- Joins a 200 W servo motor to a strain wave reducer at a robot's shoulder, and keeps the reducer's grease out of the motor.
- Datum: the link's machined face, z = 0, with the reducer outside (+z).
- Link: 82 mm bore; eight M5 screws on a 96 mm circle pass through the reducer's flange into the link.
- Reducer: 107 mm flange with an 80 mm recess, 5 mm deep. Two 3 mm screws midway between the M5s hold it while motor and reducer go in as one unit.
- Motor, on the −z side: 50 mm spigot, 2.5 mm high; four M5 × 12 on a 70 mm circle through its 5 mm flange; 15 mm shaft journal, up to 4,550 rpm.
- Torque across the joint: 176 N m at the drive's peak, 640 N m in a blow against the stop.
- 800 a year.

Everything here must share one axis, so the plate is turned, from 6061, and then drilled and tapped on a mill. An 81.98 mm pilot enters the link, a 50 mm recess, 3 mm deep, takes the motor, and a 79.98 mm spigot enters the reducer.

A lip seal, 15 × 24 × 6, sits in the spigot's end, and a groove 2 mm wide and 1.2 mm deep round the spigot takes a 1.5 mm O-ring. The motor's M5 threads are blind: their drilled ends stop 1.8 mm short of the grease.

The 6 mm flange is clamped between reducer and link. Eight screws at 8 kN hold 8 × 8 × 0.15 × 48 = 460 N m by friction. That covers the peak but not the worst blow, after which the joint may slip by its hole play and its zero must be checked.

The part in FreeCAD (millimetres):

```python
"""Large motor plate."""

import math
import FreeCAD as App
import Part
from FreeCAD import Vector

LEAD_IN = 0.5
SLIP = 0.02  # a pilot, or a dowel that centres, is so much under its bore
PITCH = {3: 0.5, 4: 0.7, 5: 0.8, 6: 1, 8: 1.25, 10: 1.5}
CLEARANCE = {3: 3.4, 4: 4.5, 5: 5.5, 6: 6.6, 8: 9, 10: 11}

# Motor 200 W
MOTOR_SPIGOT = 50
MOTOR_PCD = 70
MOTOR_SCREW = 5

# A housed strain wave reducer with its own crossed roller bearing, and the plate that joins it to its motor
UNIT_D = 107
UNIT_PCD = 96
UNIT_SCREWS = 8
UNIT_RECESS = 80
UNIT_PILOT = 82
UNIT_SEAL = (15, 24, 6)

PLATE_T = 6
PLATE_PILOT = 3
PLATE_SPIGOT = 4.5
Z = Vector(0, 0, 1)


def ring(pcd, count, start=0.0):
    """The places on a bolt circle."""
    turns = [math.radians(start + 360 * k / count) for k in range(count)]
    return [(pcd / 2 * math.cos(t), pcd / 2 * math.sin(t)) for t in turns]


def on_z(z, spots):
    return [Vector(x, y, z) for x, y in spots]


def turned(profile):
    """A half section in the XZ plane from corners (radius, z) or (radius, z, chamfer), turned about Z."""
    points = []
    for k, corner in enumerate(profile):
        here = Vector(corner[0], 0, corner[1])
        if len(corner) > 2:
            for p in (profile[k - 1], profile[(k + 1) % len(profile)]):
                way = (Vector(p[0], 0, p[1]) - here).normalize()
                points.append(here + way * corner[2])
        else:
            points.append(here)
    face = Part.Face(Part.makePolygon(points + points[:1]))
    return face.revolve(Vector(0, 0, 0), Z, 360)


def tapped_hole(d, depth):
    """A blind tapped hole that goes up from the origin, with the hole that is drilled first."""
    drill = round(d - PITCH[d] + 0.01, 1) / 2
    deep = depth + 3 * PITCH[d]
    return turned([(0, 0), (d / 2, 0), (d / 2, depth), (drill, depth), (drill, deep),
                   (0, deep + drill * math.tan(math.radians(20)))])


# Half the angle between two neighbouring screws of the reducer.
STOP_HALF = 180 / UNIT_SCREWS

O_RING_GROOVE = (2, 1.2)
O_RING_Z = PLATE_T + 2


def motor_plate():
    """Centres the motor on the reducer, and shuts the grease in with a lip seal and an O-ring"""
    top = PLATE_T + PLATE_SPIGOT
    pilot, spigot, seal = (UNIT_PILOT - SLIP) / 2, (UNIT_RECESS - SLIP) / 2, UNIT_SEAL[1] / 2
    low, high = O_RING_Z - O_RING_GROOVE[0] / 2, O_RING_Z + O_RING_GROOVE[0] / 2
    root = UNIT_RECESS / 2 - O_RING_GROOVE[1]
    plate = turned([
        (MOTOR_SPIGOT / 2, -PLATE_PILOT, LEAD_IN), (pilot, -PLATE_PILOT, LEAD_IN), (pilot, 0),
        (UNIT_D / 2, 0, 0.3), (UNIT_D / 2, PLATE_T, 0.3), (spigot, PLATE_T),
        (spigot, low), (root, low), (root, high), (spigot, high), (spigot, top, LEAD_IN),
        (seal, top, LEAD_IN), (seal, top - UNIT_SEAL[2]), (seal - 2, top - UNIT_SEAL[2]),
        (seal - 2, 0), (MOTOR_SPIGOT / 2, 0)])

    # reducer screws
    holes = [Part.makeCylinder(CLEARANCE[5] / 2, PLATE_T + 2, p)
             for p in on_z(-1, ring(UNIT_PCD, UNIT_SCREWS))]
    # Two screws between the mounting screws keep reducer and motor plate together.
    holes += [Part.makeCylinder(3 / 2, PLATE_T + 2, p)
              for p in on_z(-1, ring(UNIT_PCD, 2, -STOP_HALF))]
    # motor screws
    screw = tapped_hole(MOTOR_SCREW, 8.5)
    holes += [screw.translated(p) for p in on_z(-PLATE_PILOT, ring(MOTOR_PCD, 4, 45))]
    return plate.cut(holes)


result = motor_plate()
Part.show(result)
```
